On a moving simulator each seat rail stands on an upright post and, further forward, on a slanting strut. The strut keeps the frame from rocking fore and aft. Dimensions in mm from the centre of its foot.

- Foot: on a level 5 mm floor plate, welded. Its rear inner corner hangs 6 over the plate's edge, and the weld stops there.
- Head: under a level seat rail, 40 wide, whose underside is 283 up. The meeting point is 337 further back.
- A 3 mm side wall of the pedal tray is welded along the strut's front face, from 5 to 74 up, in line with its middle. On the left strut, a 10 mm web from the steering wheel's post is also welded to the outer side, near the foot.
- Pull along the strut: up to 1,400 N, from the rider's weight behind the post, surge and braking together.
- The tray's wall adds 56 N m in the fore-and-aft plane when the brake is stamped on.
- Two in each machine, 120 a year.

Foot and head positions give a lean of 50° from upright and a length of 440 mm. Square tube suits all three joints: it matches the 40 mm rail, and its flat front face takes the edge of the tray's wall.

I use 40 × 40 × 3 in S235, sawn at 50° at both ends. The cuts are parallel, since floor and rail are both level, so the piece needs no other work before welding and coating.

The pull gives 1,400 N / 430 mm² = 3 MPa. The wall's 56 N m on about 4.8 cm³ adds 12 MPa. The highest stress is local, where the tray's wall pulls on the middle of the front face. Over 107 mm of weld the 56 N m comes to 29 N/mm at the ends. Across the 34 mm between the tube's sides, if they hold the face's edges, that bends it with about 83 MPa. S235 bears this, but a 2 mm wall would see nearly 200 MPa, too much beside a weld that is loaded at every stamp on the brake. So the width follows the rail's, and the wall stays at 3 mm, which is also easy to weld.

The part in FreeCAD (millimetres):

```python
"""Seat strut, lying along x about its middle: the foot is at the -x end, and the front face is at +y."""

import math
import FreeCAD as App
import Part
from FreeCAD import Vector


def cos(angle):
    return math.cos(math.radians(angle))


def tan(angle):
    return math.tan(math.radians(angle))


class Cut:
    """A length of square tube along x. A mitre leans its end over y."""
    def __init__(self, size, length, mitres=(0, 0), wall=3, corner=7):
        self.size = size
        self.length = length
        self.mitres = mitres
        self.wall = wall
        self.corner = corner


PLATE = 5
FLOOR_TUBE = 50
FLOOR_Z = 760
FLOOR_TOP = FLOOR_Z + FLOOR_TUBE
DECK = FLOOR_TOP + PLATE
FRAME_TUBE = 40
FRAME_Z = 1098
STRUT_LEAN = 50
STRUT_CUT = Cut(FRAME_TUBE, (FRAME_Z - DECK) / cos(STRUT_LEAN), (-STRUT_LEAN, -STRUT_LEAN), corner=5)


def rounded_bar(size, length, corner):
    bar = Part.makeBox(length, size, size, Vector(-length / 2, -size / 2, -size / 2))
    long_edges = [e for e in bar.Edges if e.BoundBox.XLength > length / 2]
    return bar.makeFillet(corner, long_edges)


def sawn(cut):
    stock = cut.length + 4 * cut.size
    outer = rounded_bar(cut.size, stock, cut.corner)
    inner = rounded_bar(cut.size - 2 * cut.wall, stock, cut.corner - cut.wall)

    # The room between the two saw cuts, wider than the tube
    half, side = cut.length / 2, cut.size
    foot, head = (side * tan(mitre) for mitre in cut.mitres)
    outline = Part.makePolygon([
        Vector(-half - foot, -side, -side),
        Vector(half - head, -side, -side),
        Vector(half + head, side, -side),
        Vector(-half + foot, side, -side),
        Vector(-half - foot, -side, -side),
    ])
    between = Part.Face(outline).extrude(Vector(0, 0, 2 * side))
    return outer.cut(inner).common(between)


tube = sawn(STRUT_CUT)

result = tube
Part.show(result)
```
